- Seats and guides the compression spring behind a sprung suction plate.
- It lies inside an aluminium tube: 66.7 mm from the far wall to a cover plate, entered through a 38.4 mm hole. The cover has a 34 mm opening on the same axis.
- Spring: 30 mm outside diameter, 2 mm wire, 24 N at rest and 72 N when pressed in.
- A 30.5 mm steel collar pushes the spring and travels 60 mm. It stops 30 mm from the spring's seat.
- The spring must not buckle, or scrape on bare metal.
- No screws can be reached once the cover is on.
- Dry, dusty hall; 20 a year.

A cup shuts in behind the cover and needs no fastening. Its 38.1 mm outside enters the 38.4 mm hole but can't pass the cover's 34 mm opening, and its 66.5 mm length leaves 0.2 mm of end play.

The bore is 32 mm. That guides the 30 mm spring with 1 mm all round and still lets the 30.5 mm collar run in with 0.75 mm to spare. A 1 mm chamfer at the mouth leads the collar in. The floor is flat and 2.5 mm thick; the tube's wall backs it, so 72 N only squeezes it.

Acetal slides well against steel without grease, which would hold dust. The cup is drilled flat-bottomed in standard rod and parted off. Its wall stays 3 mm thick.

The model, in build123d:

```python
"""Spring pocket."""

from math import radians, tan
from build123d import *

X, Y, Z = (1, 0, 0), (0, 1, 0), (0, 0, 1)
POCKET_D = 38.1
POCKET_L = 66.5
POCKET_BORE, POCKET_FLOOR, POCKET_LEAD = 32, 2.5, 1


def at(x=0, y=0, z=0, up=Z, right=None):
    """A place: its origin, and where its own z and x point."""
    return Plane((x, y, z), right or (Y if up[0] and not up[1] else Z if up[0] else X), up).location


def drill(*sets):
    """Cuts holes into the part that is being built."""
    for holes in sets:
        up = tuple(-a for a in holes.along)
        with Locations(*[at(*p, up=up) for p in holes.points]):
            Cylinder(holes.d / 2, holes.depth, align=HANGING, mode=Mode.SUBTRACT)
            if holes.sink:
                Cone(holes.d / 2, holes.sink / 2, (holes.sink - holes.d) / 2, align=HANGING, mode=Mode.SUBTRACT)
            if holes.blind:
                Cylinder(holes.core / 2, holes.drilled_depth, align=HANGING, mode=Mode.SUBTRACT)
                with Locations((0, 0, -holes.drilled_depth)):
                    Cone(0, holes.core / 2, holes.core / 2 / tan(radians(59)), align=HANGING, mode=Mode.SUBTRACT)


HANGING = (Align.CENTER, Align.CENTER, Align.MAX)


def outline(points, r=0):
    """A polygon, with all its corners rounded by r."""
    area = sum(a[0] * b[1] - b[0] * a[1] for a, b in zip(points, [*points[1:], points[0]]))
    with BuildSketch() as shape:
        Polygon(*(points if area > 0 else points[::-1]), align=None)
        if r:
            fillet(shape.vertices(), r)
    return shape.sketch


def turned(profile, holes=()):
    """A piece revolved about z from (radius, height) points."""
    with BuildPart() as piece:
        revolve(Plane.XZ * outline(profile), Axis.Z)
        drill(*holes)
    return piece.part


r, bore, c = POCKET_D / 2, POCKET_BORE / 2, POCKET_LEAD

result = turned([(0, 0), (r, 0), (r, POCKET_L), (bore + c, POCKET_L), (bore, POCKET_L - c), (bore, POCKET_FLOOR), (0, POCKET_FLOOR)])
```
